This housing collects the air of a vacuum cleaner's blower and carries its motor. 50,000 a year.

Datum: shaft axis, heights from the motor's front face, y forward.

- Motor: 28 mm across, 8 mm boss, M2.5 holes at y ±8.5, air vents of 3.5 mm at (±6, ±6) that must stay open.
- Screw heads with washers need 2.6 mm.
- Impeller: 56 mm, 26,000 rpm, from 5.5 to 14.3 mm high; its hub reaches down to 3.5 mm.
- Flat cover at 15 mm, 2 mm thick, with 2.5 mm holes for tapping screws 2.2 x 6.5 at (-25, 25.5), (-34.5, -14), (31, -9.5) and 2.1 mm locating holes at (18, 28), (28, -37.6).
- Exhaust passage: starts at y -39, from x 38 to 71.
- Three rubber grommets for 8 mm holes in a 1.5 mm panel, underside at 3 mm: (31, 26.5), (41, 1), (-42, 10.5).
- Pressure about 4 kPa. Noise matters.

The air needs a widening path, and the impeller a steady seat. One ABS moulding does both, open at the top, so the spiral draws straight out of the mould.

Three arcs form the spiral. The gap round the impeller grows from 1.3 mm at the right to 3.3, 5.3 and 7.3 mm, then turns into a rearward outlet 33 mm wide and 10 mm deep. The tongue stands only 0.9 mm from the impeller at the top, and about 0.6 mm at the disc's lower edge, as the wall leans in and its foot is rounded. That saves room but may sing, so it must be tested.

The floor is 2 mm thick and lies 0.5 mm under the impeller's disc. At the motor it dips into a 25 mm pan, 3 mm deep, which sinks the screw heads below the disc. Four holes in the pan let the impeller's back draw cooling air through the motor.

Two pegs centre the cover's eye on the impeller. Three ears, 1.5 mm thick, take the grommets that keep vibration out of the robot.

CAD program (CadQuery, mm):

```python
"""Blower scroll. Here z = 0 is the underside of the floor, 3 mm above the motor's front face."""

from math import atan2, degrees, hypot, radians, sqrt, tan
import cadquery as cq

THIN = 2
DRAFT = 0.6  # degrees
PLAY = 0.2
CORNER = 1  # radius of inside corners between walls
SMALL_BOSS = 4.8
SMALL_PILOT = 1.75
BLOWER_MOTOR = (28, 16, 8, 0.6, 2.3, 8.5)
VOLUTE_R, VOLUTE_STEP, TONGUE_Y, SCROLL_H, PAN = 30.3, 2, -16, 12, 3
OUTLET_X, OUTLET_Y, COOLING = (38, 71), -39, [(x, y) for x in (-6, 6) for y in (-6, 6)]
SCROLL_SCREWS, SCROLL_PEGS = [(-25, 25.5), (-34.5, -14), (31, -9.5)], [(18, 28), (28, -37.6)]
MOUNTS = [(31, 26.5), (41, 1), (-42, 10.5)]
GROMMET_T = 1.5
DIAGONAL = sqrt(0.5)


def dots(diameter, z0, z1, spots=((0, 0),)):
    """Straight cylinders from z0 to z1."""
    plane = cq.Workplane("XY", origin=(0, 0, z0))
    return plane.pushPoints(list(spots)).circle(diameter / 2).extrude(z1 - z0)


def drafted_dots(diameter, z0, z1, spots):
    """Cones from z0 to z1, narrowing on the way."""
    height = abs(z1 - z0)
    end_radius = diameter / 2 - height * tan(radians(DRAFT))
    return cq.Workplane("XY").newObject(
        [
            cq.Solid.makeCone(diameter / 2, end_radius, height, cq.Vector(x, y, z0), cq.Vector(0, 0, z1 - z0))
            for x, y in spots
        ]
    )


def spiral(grow, z):
    """A spiral of three arcs, closed by a line across the outlet channel."""
    a, r = VOLUTE_STEP / 2, VOLUTE_R + grow
    s, second, third = r * DIAGONAL, (r + 2 * a) * DIAGONAL, (r + 4 * a) * DIAGONAL
    return (
        cq.Workplane("XY", origin=(0, 0, z))
        .moveTo(-a + s, a - s)
        .threePointArc((r - a, a), (-a, r + a))
        .threePointArc((-a - second, -a + second), (-r - 3 * a, -a))
        .threePointArc((a - third, -a - third), (a, -r - 5 * a))
        .lineTo(2 * s - r - 7 * a, -r - 5 * a)
        .close()
        .val()
    )


def channel(grow, end, z):
    """The way out of the spiral along +x, with its turn to the rear."""
    a, r, tongue = VOLUTE_STEP / 2, VOLUTE_R + grow, TONGUE_Y + grow
    inner, outer, bend = OUTLET_X[0] - grow, OUTLET_X[1] + grow, 18 + grow
    middle = bend * (1 - DIAGONAL)
    return (
        cq.Workplane("XY", origin=(0, 0, z))
        .moveTo(3 * a, tongue)
        .lineTo(outer - bend, tongue)
        .threePointArc((outer - middle, tongue - middle), (outer, tongue - bend))
        .lineTo(outer, end)
        .lineTo(inner, end)
        .lineTo(inner, -r - 5 * a)
        .lineTo(3 * a, -r - 5 * a)
        .close()
        .val()
    )


def volute(grow, z0, z1, end=OUTLET_Y, draft=DRAFT):
    """A spiral of three arcs that runs out along +x, and turns to the rear. It narrows from z0 to z1."""
    inset = abs(z1 - z0) * tan(radians(draft))
    body = cq.Solid.makeLoft([spiral(grow, z0), spiral(grow - inset, z1)], True)
    outlet = cq.Solid.makeLoft([channel(grow, end, z0), channel(grow - inset, end + inset, z1)], True)
    return cq.Workplane(obj=body).union(cq.Workplane(obj=outlet))


def motor_holes(motor):
    return [(0, -motor[5]), (0, motor[5])]


scroll = (
    volute(THIN, 0, SCROLL_H)
    .union(drafted_dots(SMALL_BOSS + 0.6, 0, SCROLL_H, SCROLL_SCREWS))
    .union(drafted_dots(4.4, 0, SCROLL_H, SCROLL_PEGS))
    # centre the cover's eye on the impeller
    .union(dots(2, SCROLL_H, SCROLL_H + THIN - PLAY, SCROLL_PEGS))
)

for x, y in MOUNTS:
    arm = (
        cq.Workplane("XY", origin=(0.75 * x, 0.75 * y, 0))
        .slot2D(hypot(x, y) / 2 + 11, 11, degrees(atan2(y, x)))
        .extrude(GROMMET_T)
    )
    scroll = scroll.union(arm).union(dots(13, 0, GROMMET_T, [(x, y)]))

# all the room's corners are rounded, but for those at the level of its mouth
room = volute(0, SCROLL_H, THIN, OUTLET_Y - 2, 1).edges("not >Z").fillet(CORNER)

result = (
    scroll.cut(room)
    .union(dots(BLOWER_MOTOR[0] + 2, 0, -PAN))
    .cut(dots(BLOWER_MOTOR[0] - 3, THIN, THIN - PAN))
    .cut(dots(8, 0, GROMMET_T, MOUNTS))  # for grommets 8 x 5 x 1.5
    .cut(drafted_dots(SMALL_PILOT + 0.1, SCROLL_H, 4, SCROLL_SCREWS))
    .cut(dots(BLOWER_MOTOR[2] + 0.1, -PAN, 0))
    .cut(dots(2.8, -PAN, 0, motor_holes(BLOWER_MOTOR)))
    .cut(dots(3.5, -PAN, 0, COOLING))  # the impeller's back draws air through the motor
)
```
